- One of nine blades in an axial fan that moves 4.2 m³/s at 580 Pa and 2,400 rpm. 1,800 a year.
- Datum: fan axis and the hub's middle plane.
- Duct: inside radius 308 mm. Guards ask every blade to stay within 32 mm of the middle plane.
- Hub: two clamped discs of 100 mm radius. Each blade gets a round 20 mm socket from radius 76 mm outward. Inside it is a pocket from radius 67.8 to 76 mm, 40 mm wide and 23 mm high, with flat top and bottom.
- The root carries the blade's own centrifugal force and must fix its angle.
- Grit, copper mixes, sun. All nine must match in weight.

Air passes the 0.27 m² ring at 16 m/s, while the blade moves at 26 m/s near the hub and 76 m/s at the tip. The flow therefore comes in at about 31° and 12°. The blade is twisted from 42° to 17°, which adds incidence and allows for swirl. Sheet would not give this aerofoil, and 1,800 a year justify a mould. PA6-GF30 is light and stands the mixes.

Chord grows from 84 to 112 mm, and thickness falls from 5.4 to 3.6 mm. The tip ends at 303 mm, 5 mm from the duct; its trailing corner reaches 303.6 mm, which leaves 4.4 mm.

The root is a 20 mm stem with a 26 mm head. Two flats, 23 mm apart, lie in the pocket and set the angle. A blade of about 0.1 kg pulls 0.1 x 0.19 x 251² = 1.2 kN, or 7 MPa in the stem. A tapered core hollows the stem to walls of 3 to 4 mm, so it cools evenly with the blade.

CAD program (FreeCAD, mm):

```python
"""Blade."""

import FreeCAD as App
import Part
from FreeCAD import Vector

DUCT_R = 310
DUCT_T = 2
DISC_D = 200
BLADE_PITCH = 42
ROOT_D = 20
ROOT_HEAD = (26, 23)
ROOT_HEAD_R = (68, 76)
BLADE_SECTIONS = ((103, 84, 5.4, BLADE_PITCH), (150, 90, 5, 31), (220, 100, 4.4, 22), (305, 112, 3.6, 17))  # radius, chord, thickness, pitch
TIP_GAP = 5
SIDES = (-1, 1)
X = Vector(1, 0, 0)


def span(x, y, z):
    """A block between two values on each axis."""
    return Part.makeBox(abs(x[1] - x[0]), abs(y[1] - y[0]), abs(z[1] - z[0]), Vector(min(x), min(y), min(z)))


def turned(points):
    """A solid of revolution about x, from the corners (diameter, x) of its section."""
    corners = [Vector(x, 0, d / 2) for d, x in points]
    section = Part.Face(Part.makePolygon(corners + corners[:1]))
    return section.revolve(Vector(0, 0, 0), X, 360)


def aerofoil(radius, chord, thick, pitch):
    """A cambered section across x, leading edge toward +y; the root's chord lies on z = 0."""
    upper = ((0, 0), (0.03, 0.36), (0.12, 0.64), (0.3, 0.8), (0.55, 0.7), (0.8, 0.42), (0.98, 0.16))
    lower = ((0, 0), (0.03, -0.13), (0.12, -0.19), (0.3, -0.2), (0.55, -0.18), (0.8, -0.16), (0.98, -0.14))
    tail = Vector(radius, chord * -0.55, 0)
    sides = []
    for side in (upper, lower):
        points = [Vector(radius, chord * (0.45 - u), thick * v) for u, v in side]
        curve = Part.BSplineCurve()
        curve.interpolate(points)
        sides.append((curve.toShape(), Part.LineSegment(points[-1], tail).toShape()))
    (top, top_tail), (bottom, bottom_tail) = sides
    section = Part.Wire([top, top_tail, bottom_tail, bottom])
    return section.rotated(Vector(0, 0, 0), X, pitch - BLADE_PITCH)


ROOT_CORE = ((0, ROOT_HEAD_R[0]), (14, ROOT_HEAD_R[0]), (12, 105), (2, 124), (0, 124))  # diameter, radius on the fan


def make_blade():
    """Twisted to meet the air at 4 degrees all along: at 2400 rpm nine move 4.2 m3/s at 580 Pa through both guards, and take 3.1 kW.
    x is the radius from the fan's axis. The blade is drawn with its root's chord flat: turned by +42 degrees about x, it stands as in the hub, with z along the fan's axis."""
    inner, outer = ROOT_HEAD_R
    blade = Part.makeLoft([aerofoil(*section) for section in BLADE_SECTIONS], True, False, False, 8)
    disc = Part.makeCylinder(DUCT_R - DUCT_T - TIP_GAP, DISC_D, Vector(0, 0, -DISC_D / 2))
    blade = blade.common(disc.rotated(Vector(0, 0, 0), Vector(0, 0, 1), 180))  # seam away from the tip

    head = turned([(0, inner), (ROOT_HEAD[1], inner), (ROOT_HEAD[0], inner + 2), (ROOT_HEAD[0], outer - 0.2), (ROOT_D, outer), (0, outer)])
    for s in SIDES:  # two flats on the head set the pitch
        head = head.cut(span((inner, outer), (-ROOT_D, ROOT_D), (s * ROOT_HEAD[1] / 2, s * ROOT_D)))
    head = head.rotated(Vector(0, 0, 0), X, -BLADE_PITCH)

    shank = turned([(0, outer), (ROOT_D, outer), (ROOT_D, 106), (1, 130), (0, 130)])
    shank = shank.rotated(Vector(0, 0, 0), X, -90)  # seam inside the blade

    return blade.fuse(shank).fuse(head).cut(turned(ROOT_CORE))


result = make_blade()
Part.show(result)
```
